Each of three servos in a robot arm ends in an encoder board that needs a lid against coolant mist and knocks. The lid also carries the encoder's connector. One lid must fit both motor sizes: 9,000 a year.

From the motor's end face (z = 0) and axis:
- The smaller end face is eight-sided, 88.8 across flats, with corners at 22.5° and every 45°.
- M3 tapped holes on radius 43.5, at 22.5° and every 90°.
- Tie bolt heads, 7 across, on radius 43 in the other four corners.
- A boss 60 across rises to z = 10. The board on it is 58 across, with its top at 11.6.
- The connector points out at 0°, at z = 17. It has an M10 × 0.75 rear thread and a nut 14 across inside, and reaches 9 inward from the lid's face.

An M12 plug is screwed on and off by hand. The motor runs warm, and a rating label has to go on top.

Warm metal, oily mist and a connector that gets tugged rule out a soft plastic, so I use glass-filled PBT. At 9,000 a year one mould serves both motors.

The cap is an octagon about 73 across flats and 28 high. Its rounded corners just pass inside the tie bolt heads, and a flat side gives the connector a square face. The side walls are 2.2 to 2.3 mm, the roof 2.5, with 1.1° of draft outside. A 1.25 mm fillet runs under the roof's edge, where a sharp corner would crack first.

Four lugs, 3 mm thick, take the M3 screws in the corners that the tie bolts leave free. A pair of ribs, 16 high, ties each lug to the wall and leaves room for the screw head between them.

A rim that lies dry on the motor's end face doesn't keep mist out. So before the lid is screwed down, an unbroken bead of oil-resistant, neutral-curing silicone sealant, 2 mm wide, goes under the 2.3 mm rim all the way round. The M3 screws stand outside it, so their holes open no way in. An anaerobic flange sealant won't do: it sets only between bare metal faces. The bead needs a day to cure before coolant reaches it, and whoever opens the lid has to cut it, clean both faces and lay a fresh one.

The connector's 10.2 mm hole is drilled after moulding, so the tool needs no slide. The label has a recess 0.4 deep on top.

The model, in build123d:

```python
"""Encoder cap."""

import math
from functools import cache
from typing import NamedTuple
from build123d import *

PITCH = {3: 0.5, 4: 0.7, 5: 0.8, 6: 1, 8: 1.25, 10: 1.5, 12: 1.75}
CLEARANCE = {3: 3.4, 4: 4.5, 5: 5.5, 6: 6.6, 8: 9, 10: 11, 12: 13.5}
CAP_HEAD = {3: (5.5, 2.5), 4: (7, 3), 5: (8.5, 4), 6: (10, 5), 8: (13, 6), 10: (16, 8), 12: (18, 10)}  # ISO 4762: head, key
X, Y, Z = Vector(1, 0, 0), Vector(0, 1, 0), Vector(0, 0, 1)
CUT = Mode.SUBTRACT


def polar(r, angle):
    return r * math.cos(math.radians(angle)), r * math.sin(math.radians(angle))


def spaced(r, count, start=0, centre=(0, 0), over=360):
    return [(centre[0] + u, centre[1] + v) for u, v in (polar(r, start + over * k / count) for k in range(count))]


def level(axis, value):
    """The plane across an axis; its sketch runs in (y, z), (x, z) or (x, y)."""
    return {"X": Plane.YZ.offset(value), "Y": Plane.XZ.offset(-value), "Z": Plane.XY.offset(value)}[axis]


def on(axis, value, spots):
    return [level(axis, value).from_local_coords(s) for s in spots]


def frame(origin, z, x):
    return Plane(origin, x, z).location


def spot(place, point):
    return (place * Pos(Vector(point))).position


def way(place, direction):
    return (spot(place, direction) - place.position).normalized()


class Holes(NamedTuple):
    """Like holes that start at the points at; out points out of the metal."""
    at: list
    out: Vector
    d: float
    depth: float
    thread: float = 0
    head: tuple = ()
    sink: float = 0
    through: bool = False
    reamed: bool = False
    fine: float = 0

    @property
    def pitch(self):
        return self.fine or PITCH[self.d]

    @property
    def drilled(self):
        return round(self.d - self.pitch + 0.001, 1) if self.thread else round(self.d - 0.2 * self.reamed, 1)

    def seen_from(self, place):
        return self._replace(at=[spot(place.inverse(), p) for p in self.at], out=way(place.inverse(), self.out))

    def threads(self):
        return [{"male": False, "d": self.d, "pitch": self.pitch, "from": p, "to": p - self.out * self.thread} for p in self.at if self.thread]


def tapped(at, out, d, length, through=False, fine=0):
    return Holes(at, out, d, length if through else length + 2 * PITCH[d], length, through=through, fine=fine)


class Screws(NamedTuple):
    """A screwed joint: at lies on the joint face, out points to the heads, grip is what they clamp, sunk their counterbore."""
    at: list
    out: Vector
    d: int
    length: int
    grip: float
    sunk: float = 0
    kind: str = "ISO4762"
    wall: float = 0  # tapped right through a wall of this thickness
    washer: float = 0

    @property
    def clear(self):
        return Holes([p + self.out * (self.grip + self.sunk) for p in self.at], self.out, CLEARANCE[self.d], self.grip + self.sunk,
                     head=(CAP_HEAD[self.d][0] + (0.5 if self.d < 6 else 1), self.sunk) if self.sunk else (), sink=2.24 * self.d * (self.kind == "ISO10642"), through=True)

    @property
    def behind(self):
        """The clearance holes, drilled from the joint face."""
        return Holes(self.at, -self.out, CLEARANCE[self.d], self.grip, through=True)

    @property
    def tapped(self):
        return tapped(self.at, self.out, self.d, self.wall or math.ceil(2 * (self.length - self.grip - self.washer + 1.5 * PITCH[self.d])) / 2, bool(self.wall))

    @property
    def seats(self):
        return [Plane(p + self.out * (self.grip + self.washer), z_dir=self.out).location for p in self.at]

    def placed(self, *places):
        return self._replace(at=[spot(place, p) for place in places for p in self.at], out=way(places[0], self.out))


class Ring(NamedTuple):
    """A bearing or seal."""
    bore: float
    outside: float
    width: float
    rollers: bool = False
    floats: bool = False


SPIGOT = 2
END_PLATE = 6
BOARD_BOSS = 10
SENSOR_ROOM = 2.5
SEAL_SHOULDER = (2, 1)  # width and thickness of the shoulder between shaft seal and front bearing
SHAFT_END = -22
BOND = 0.05
BOARD_THICK = 1.6
BOARD_SCREW_CIRCLE = 24
LUG, LOCK_WASHER = 0.8, Ring(4.3, 8, 0.5)  # a ring terminal's thickness; DIN 6798
MOTOR_EARTH_ANGLE = 135  # the earth screw stands inside the case, level with the power socket
MAGNET_HOLDER = (10, 6)
CAP_FLATS, CAP_HEIGHT, CAP_WALL, CAP_LUG, CAP_RIB, CAP_SCREW_CIRCLE, CAP_SOCKET = 73, 28, 2.5, 3, 16, 43.5, 17
CAP_PANEL = ((20, 46), (8, 0), 0.4)  # size, centre and depth of the recess for the label


class Servo(NamedTuple):
    square: float
    plate: float
    pilot: tuple  # diameter, height
    bolts: tuple  # thread, length, radius
    seams: tuple  # where flange, cases and end plate meet
    ties: tuple  # thread, length, radius
    stator: tuple  # outside, bore, start, length
    end_turns: float  # how far the winding stands out of the stack
    brake: tuple  # diameter, start, length, screw, screw length, screw radius
    bearing: Ring
    seal: Ring
    shaft: tuple  # output, brake seat, its flats, rotor seat
    key: int
    draw_bolt: int
    sockets: tuple  # z of the power socket and, if there is one, of the brake's

    @property
    def back(self):
        return self.seams[-1] + END_PLATE

    @property
    def spigot(self):
        return self.stator[0] + 3

    @property
    def seal_floor(self):
        return self.seal.width - self.pilot[1]

    @property
    def front_bearing(self):
        return self.seal_floor + SEAL_SHOULDER[1]

    @property
    def rear_bearing(self):
        return self.seams[-1] - SPIGOT

    @property
    def shaft_top(self):
        return self.back + BOARD_BOSS - SENSOR_ROOM - MAGNET_HOLDER[1]

    @property
    def mounting(self):
        return Screws(on("Z", 0, spaced(self.bolts[2], 4, 45)), Z, self.bolts[0], self.bolts[1], self.plate)

    @property
    def tie_bolts(self):
        return Screws(on("Z", self.seams[0], spaced(self.ties[2], 4, -22.5)), Z, self.ties[0], self.ties[1], self.back - 3 - self.seams[0], 3)

    @property
    def brake_screws(self):
        return Screws(on("Z", self.brake[1], spaced(self.brake[5], 3, 60)), Z, self.brake[3], self.brake[4], self.brake[2] - 8, 8)

    @property
    def board_screws(self):
        return Screws(on("Z", self.back + BOARD_BOSS, spaced(BOARD_SCREW_CIRCLE, 3, 60)), Z, 3, 8, BOARD_THICK)

    @property
    def cap_screws(self):
        return Screws(on("Z", self.back, spaced(CAP_SCREW_CIRCLE, 4, 22.5)), Z, 3, 8, CAP_LUG, wall=END_PLATE + SPIGOT * (self.spigot > 2 * CAP_SCREW_CIRCLE))

    @property
    def shaft_thread(self):
        return tapped([Z * SHAFT_END], -Z, self.draw_bolt, 13)

    @property
    def earth(self):
        seat = math.sqrt(((self.stator[0] + BOND) / 2) ** 2 - (LOCK_WASHER.outside / 2) ** 2)
        return Rot(0, 0, MOTOR_EARTH_ANGLE) * frame((seat, 0, self.sockets[0]), -X, -Y)

    @property
    def earth_screw(self):
        return Screws([self.earth.position], way(self.earth, Z), 4, 8, LOCK_WASHER.width + LUG)

    @property
    def earth_hole(self):
        return tapped([Vector(*polar(self.square / 2, MOTOR_EARTH_ANGLE), self.sockets[0])], -self.earth_screw.out, self.earth_screw.d, (self.square - self.stator[0]) / 2 + 0.5, True)

    def socket(self, kind):
        if kind == "encoder":
            return frame((CAP_FLATS / 2, 0, self.back + CAP_SOCKET), X, Y)
        return frame((self.square / 2, 0, self.sockets[kind == "brake"]), X, Y)

    def socket_hole(self, kind):
        d, pitch = POWER_THREAD if kind == "power" else SIGNAL_THREAD
        return tapped([self.socket(kind).position], X, d, (self.square - self.stator[0]) / 2 + (1 if kind == "power" else 3), True, pitch)


POWER_THREAD, SIGNAL_THREAD = (16, 1.5), (10, 0.75)
LARGE = Servo(130, 12, (110, 5), (8, 25, 72.5), (42, 90, 138), (5, 110, 64), (115, 70, 62, 50), 6, (90, 16, 34, 5, 35, 37), Ring(20, 47, 14), Ring(20, 35, 6), (19, 26, 22, 40), 6, 6, (126, 29))


def outline(corners):
    """A sketch through corners (u, v) or (u, v, radius)."""
    points, ends = [Vector(c[:2]) for c in corners], []
    for k, c in enumerate(corners):
        p, r = points[k], c[2] if len(c) > 2 else 0
        a, b = (points[k - 1] - p).normalized(), (points[(k + 1) % len(points)] - p).normalized()
        half = math.radians(a.get_angle(b)) / 2
        ends.append((p + a * (r / math.tan(half)), p + (a + b).normalized() * (r / math.sin(half) - r), p + b * (r / math.tan(half))) if r else (p,))
    edges = [Edge.make_three_point_arc(*e) for e in ends if len(e) == 3]
    edges += [Edge.make_line(a[-1], b[0]) for a, b in zip(ends, ends[1:] + ends[:1]) if (a[-1] - b[0]).length > 1e-6]
    return Face(Wire(edges))


def oblong(size, centre=(0, 0), radius=0):
    return [(centre[0] + u * size[0] / 2, centre[1] + v * size[1] / 2, radius) for u, v in ((-1, -1), (1, -1), (1, 1), (-1, 1))]


def span(u0, u1, v0, v1, radius=0):
    return [(u0, v0, radius), (u1, v0, radius), (u1, v1, radius), (u0, v1, radius)]


def octagon(flats, radius=0):
    return [(*p, radius) for p in spaced(flats / 2 / math.cos(math.pi / 8), 8, 22.5)]


def slab(corners, axis, start, end, mode=Mode.ADD, at=Location()):
    """Extrudes an outline along an axis, from start to end."""
    extrude(at * level(axis, start).location * outline(corners), end - start, way(at, {"X": X, "Y": Y, "Z": Z}[axis]), mode=mode)


def tapered(axis, *sections, mode=Mode.ADD, at=Location()):
    """A ruled loft through (level, outline) pairs."""
    loft([at * level(axis, value).location * outline(corners) for value, corners in sections], ruled=True, mode=mode)


def drill(*groups, above=0.5):
    """Cuts groups of holes; a blind one ends in the drill's point."""
    for h in groups:
        r, core = h.d / 2, h.drilled / 2
        mouth = [(h.head[0] / 2, above), (h.head[0] / 2, -h.head[1]), (r, -h.head[1])] if h.head else [(h.sink / 2, above), (h.sink / 2, 0), (r, r - h.sink / 2)] if h.sink else [(r, above)]
        full = h.thread or h.depth - 0.5 * h.reamed
        end = [(r, -h.depth), (0, -h.depth)] if h.through else [*([(r, -full), (core, -full)] if core < r else []), (core, -h.depth), (0, -h.depth - 0.364 * core)]
        tool = Solid.revolve(Plane.XZ.location * outline([(0, above), *mouth, *end]), 360, Axis.Z)
        add([Plane(p, z_dir=h.out).location * tool for p in h.at], mode=CUT)


CAP_HOLE = Holes([Vector(CAP_FLATS / 2, 0, CAP_SOCKET)], X, SIGNAL_THREAD[0] + 0.2, CAP_WALL + 1, through=True)


@cache
def encoder_cap_form():
    with BuildPart() as form:
        tapered("Z", (0, octagon(CAP_FLATS + 0.4, 5)), (CAP_HEIGHT - 1.5, octagon(CAP_FLATS - 0.6, 5)), (CAP_HEIGHT, octagon(CAP_FLATS - 3.6, 4)))
        slab(oblong(*CAP_PANEL[:2], 1.5), "Z", CAP_HEIGHT - CAP_PANEL[2], CAP_HEIGHT, CUT)
        for k in range(4):
            tapered("Z", (0, span(30, CAP_SCREW_CIRCLE + 4, -4.5, 4.5, 4)), (CAP_LUG, span(30, CAP_SCREW_CIRCLE + 3.9, -4.4, 4.4, 4)), at=Rot(0, 0, 22.5 + 90 * k))
            for v in (-3.9, 3.9):
                tapered("Z", (0, span(30, CAP_SCREW_CIRCLE + 2, v - 0.9, v + 0.9)), (CAP_RIB, span(30, CAP_FLATS / 2 + 2.5, v - 0.6, v + 0.6)), at=Rot(0, 0, 22.5 + 90 * k))
    return form.part


pierced = True

# The rim that this room leaves, 2.3 wide, is bedded on the end face in silicone sealant
with BuildPart() as room:
    tapered("Z", (0, octagon(CAP_FLATS + 0.8 - 2 * CAP_WALL, 3)), (CAP_HEIGHT - CAP_WALL, octagon(CAP_FLATS - 2 * CAP_WALL, 3)))
    fillet(room.faces().sort_by(Axis.Z)[-1].edges(), CAP_WALL / 2)
with BuildPart() as cap:
    add(encoder_cap_form())
    add(room.part, mode=CUT)
    drill(LARGE.cap_screws.clear.seen_from(Pos(0, 0, LARGE.back)), *[CAP_HOLE] * pierced)

result = cap.part
```
